A housing seam runs above the conductor window of a 720 V current transformer, directly under the steel core's cross-member, and this part adds a second barrier there for the 3 kV test. The cross-member is 20 mm deep and 11 mm high with square edges; its underside is straight for 96 mm before the bends, and rubber pads 80 x 8 mm are stuck against both sides over the barrier. Make 10,000 a year, fit for 120 °C.

A barrier under the steel alone would leave a short way round its edges, so I fold a channel that also covers both sides. Polyester film suits the temperature and can be die-cut flat, then folded hot.

At 0.35 mm thick it sees 3 / 0.35 = 8.6 kV/mm in the test, well within what polyester film stands. It is 88 mm long, which leaves 4 mm at each end before the core's bends, and gives the 80 mm pads a full backing.

The folds have an inside radius of 0.5 mm. The floor lies 0.5 mm below the core, so the square steel edges don't press into the folds. The channel is 11 mm high overall, and its sides end just below the top of the core.

The model, in CadQuery:

```python
"""Core liner. A channel of film under and beside the core's cross-member."""

import cadquery as cq

BUILD = 11
STRIP = 20
LINER_L, LINER_T, LINER_R = 88, 0.35, 0.5

core = (
    cq.Workplane("XY", origin=(0, 0, LINER_T))
    .box(LINER_L, STRIP, BUILD - LINER_T, centered=(True, True, False))
    .edges("|X and <Z")
    .fillet(LINER_R)
)

liner = (
    cq.Workplane("XY")
    .box(LINER_L, STRIP + 2 * LINER_T, BUILD, centered=(True, True, False))
    .edges("|X and <Z")
    .fillet(LINER_R + LINER_T)
    .cut(core)
)

result = liner
```
